- Keeps a rover's battery on the floor over rough ground. One piece goes at each end; both are the same, the second turned half round.
- Battery: 250 × 130 × 70 mm, 3.8 kg, lying flat.
- Datum: the middle of the battery's end face, at floor level; x away from the battery, y along the end face.
- Floor: M4 threads at x = 13, y = ±45. The screws are 8 mm long.
- Together the two must stop the battery from sliding either way and from lifting.
- The battery's plug stands on a long side, 38 mm in from the end at its nearest.
- Load: 110 N in any direction, for a 3 g bump.
- Students swap batteries with one hex key.
- Two a year.

Two identical pieces can hold a box if each takes one corner. This one closes the end, the top and one long side; turned half round at the other end, its twin closes the opposite side.

It is printed in PETG, standing on the closed side. In that position the rest is one constant profile going straight up, so it needs no support. A brim holds it down.

The walls are 4 mm and lap 20 mm over the battery, which leaves the plug free. Outside the end wall a foot, 18 mm wide and 4 mm thick, has two 4.5 mm holes for the M4 screws, where a key reaches them from above.

A bump towards the closed side works across the layers. Even if the end wall takes it alone, 110 N × 12 mm bends its 74 × 4 mm section with only about 7 MPa.

The model, in build123d:

```python
"""Battery shoe. Closed at one end: the two shoes hold opposite corners of the battery."""

from build123d import *

CLEAR = {3: 3.4, 4: 4.5, 5: 5.5, 6: 6.6, 8: 8.4}  # clearance holes
BATTERY = (250, 130, 70)
SHOE_WALL = 4
SHOE_LAP = 20
SHOE_FOOT = 18
SHOE_HOLES = [(SHOE_WALL + SHOE_FOOT / 2, y) for y in (-45, 45)]
UNIT_FOOT = 4
DOWN = (Align.CENTER, Align.CENTER, Align.MAX)


def level(z):
    return Plane.XY.offset(z)


def holes(plane, points, d, depth):
    with Locations(plane), Locations(*points):
        Cylinder(d / 2, depth, align=DOWN, mode=Mode.SUBTRACT)


def block(x0, x1, y0, y1, z0, z1, mode=Mode.ADD):
    with Locations((x0, y0, z0)):
        Box(x1 - x0, y1 - y0, z1 - z0, align=Align.MIN, mode=mode)


_, w, h = BATTERY
with BuildPart() as part:
    block(-SHOE_LAP, SHOE_WALL, -w / 2 - SHOE_WALL, w / 2, 0, h + SHOE_WALL)
    fillet(part.edges().filter_by(Axis.Y).group_by(Axis.Z)[-1].sort_by(Axis.X)[-1], SHOE_WALL)
    block(-SHOE_LAP, 0, -w / 2 - 0.1, w / 2, 0, h, mode=Mode.SUBTRACT)
    block(SHOE_WALL, SHOE_WALL + SHOE_FOOT, -w / 2 - SHOE_WALL, w / 2, 0, UNIT_FOOT)
    holes(level(UNIT_FOOT), SHOE_HOLES, CLEAR[4], UNIT_FOOT)

result = part.part
```
